This panel closes the left flank of a delivery drone's parcel bay and battery space. Heights are from the floor, x from the craft's middle plane, y from mid-length.

- Lower fixing: a rail face at x = 81, with M3 threads at height 35 and y = -120, 0 and 120.
- Upper fixing: a wall face at x = 111.55, with 2.9 mm tapping screws at height 339 and y = ±20 and ±54.
- Screw heads on the frame reach x = 85.7 between heights 220 and 329.
- Arm roots leave the flank above height 329, from y = ±65 outward.
- End covers meet it at y = ±176 up to height 238 (below 136 the landing feet do), and at y = ±154 above 265. The hood meets it at height 347.
- The battery beside it, at heights 234 to 314, needs air.
- It sees rain, sun, propeller wash and handling, and must be light and not drum.
- 100 a year.

The job is a large, light skin with two fixing lines 30.5 mm apart in depth. At 100 a year, vacuum-formed ASA sheet suits it: one simple tool, and a plastic that stands sun and rain.

The wall is 1.45 mm. The inner face runs at x = 86.55, which clears the frame's screw heads by about 0.9 mm. It tucks in to 81 at the rail and flares to 111.55 at the upper wall, with bends of 10 to 60 mm radius that the sheet can follow.

A flat sheet of this size would drum, so 13 slanting ribs, 2.5 mm high and 31 mm apart along the craft, stiffen the field between the fixings. Two slots of 93 x 16 mm at height 279 lie level with the battery and let air through.

The trimmed edge stays 0.3 mm inside each seam line. Above height 328 only a tongue within y = ±62 remains, which passes between the arm roots. Seven 3.4 mm holes take the M3 and 2.9 mm screws with some play.

The model, in build123d:

```python
"""Left panel."""

import functools
import math
from build123d import *

PLATE = 3  # decks, bulkheads, trays and motor plates
CLEAR = {2: 2.4, 3: 3.4, 4: 4.5, 5: 5.3, 6: 6.6}
ARM_Z = 347
DECK_GAP = 30
LOWER_Z, UPPER_Z = ARM_Z - DECK_GAP / 2 - PLATE, ARM_Z + DECK_GAP / 2  # the decks' undersides
TOP_Z = UPPER_Z + PLATE
BAY_Y = 173
FACE_Y = BAY_Y + PLATE  # outer faces of the bulkheads, the plates that close the bay's ends
RAIL = 12
RAIL_X = 75
RAIL_SCREWS, RAIL_SCREW_Z = (-120, 0, 120), 35
WALL, SEAM = 1.45, 0.3  # formed wall; half the gap of a seam
HULL_X, FLARE, SEAM_Z = 88, 25, ARM_Z
SEAM_Y = 154
SEAM_JOG = (238, 265)
EAR_NOTCH = (62, 167, LOWER_Z - 1, TOP_Z + 2)  # from, to, bottom, top
PANEL_Z, PANEL_CORNER, PANEL_TUCK, PANEL_FLARE = 31, 22, (44, 80), (302, 328)
RIBS, RIB_PITCH, RIB_FIRST, RIB_R, RIB_H = 13, 31, 382, 11, 2.5  # each rib lies on z = y + constant
RIB_Y, RIB_LOW, RIB_HIGH, RIB_FALL = 160, 94, 254, 0.24  # their field, whose upper edge falls toward the tail
VENT_Y, VENT_Z, VENT = 64, 279, (93, 16)
SHELL_SCREW_Z = (ARM_Z - 8, ARM_Z + 8)
SIDE_SCREW_Y = (-54, -20, 20, 54)
CUT = Mode.SUBTRACT


def rib_lines():
    """Both ends of each rib, as (y, z)."""
    for k in range(RIBS):
        c = RIB_FIRST - k * RIB_PITCH
        low, high = max(-RIB_Y, RIB_LOW - c), min(RIB_Y - 6, RIB_HIGH - c, (RIB_HIGH - c) / (1 + RIB_FALL))
        yield (low, low + c), (high, high + c)


def panel_body(wall):
    """All that lies inside the left panel's inner face (wall 0, the forming tool) or its outer face."""
    low, flat, wide = RAIL_X + RAIL / 2, HULL_X - WALL, HULL_X + FLARE - WALL
    corners = [(low, PANEL_TUCK[0]), (flat, PANEL_TUCK[1]), (flat, PANEL_FLARE[0]), (wide, PANEL_FLARE[1])]
    with BuildPart() as part:
        with BuildSketch(Plane.XZ) as profile:
            Polygon((low - 6, PANEL_Z - 10), (low, PANEL_Z - 10), *corners, (wide, SEAM_Z + 10), (low - 6, SEAM_Z + 10), align=None)
            for corner, radius in zip(corners, (30, 60, 45, 10)):
                fillet(profile.vertices().sort_by_distance(corner)[0], radius)
            if wall:
                offset(amount=wall)
        extrude(amount=FACE_Y + 10, both=True)
        beads = []
        for low_end, high_end in rib_lines():
            with BuildPart(mode=Mode.PRIVATE) as bead:
                with BuildSketch():
                    SlotCenterToCenter(math.dist(low_end, high_end), 2 * (RIB_R + wall))
                    split(bisect_by=Plane.XZ)
                revolve(axis=Axis.X, revolution_arc=180)
            middle = (flat + RIB_H - RIB_R, (low_end[0] + high_end[0]) / 2, (low_end[1] + high_end[1]) / 2)
            beads.append(Plane(origin=middle, x_dir=(0, 1, 1), z_dir=(math.copysign(1, bead.part.center().Z), 0, 0)) * bead.part)
        add(beads)
    return part.part


def panel_outline():
    """The left panel from the side, as (y, z), with its two vents."""
    half = [(FACE_Y - SEAM, PANEL_Z), (FACE_Y - SEAM, SEAM_JOG[0] - SEAM), (SEAM_Y - SEAM, SEAM_JOG[1] - SEAM), (SEAM_Y - SEAM, EAR_NOTCH[2]),
            (EAR_NOTCH[0], EAR_NOTCH[2]), (EAR_NOTCH[0], SEAM_Z - SEAM)]
    with BuildSketch() as outline:
        Polygon(*half, *[(-y, z) for y, z in reversed(half)], align=None)
        for k, radius in ((0, PANEL_CORNER), (1, 7.5), (2, 7.5), (4, 4.5)):
            fillet([v for v in outline.vertices() if math.dist((abs(v.X), v.Y), half[k]) < 0.01], radius)
        with Locations((-VENT_Y, VENT_Z), (VENT_Y, VENT_Z)):
            RectangleRounded(*VENT, 4.5, mode=CUT)
    return outline.sketch


PANEL_HOLES = [(y, RAIL_SCREW_Z) for y in RAIL_SCREWS] + [(y, SHELL_SCREW_Z[0]) for y in SIDE_SCREW_Y]


@functools.cache
def make_left_panel():
    with BuildPart() as panel:
        add(panel_body(WALL))
        add(panel_body(0), mode=CUT)
        extrude(Plane.YZ.offset(RAIL_X + RAIL / 2 - 1) * panel_outline(), 2 * FLARE, dir=(1, 0, 0), mode=Mode.INTERSECT)
        with BuildSketch(Plane.YZ):
            with Locations(*PANEL_HOLES):
                Circle(CLEAR[3] / 2)
        extrude(amount=2 * HULL_X, mode=CUT)
    return panel.part


result = make_left_panel()
```
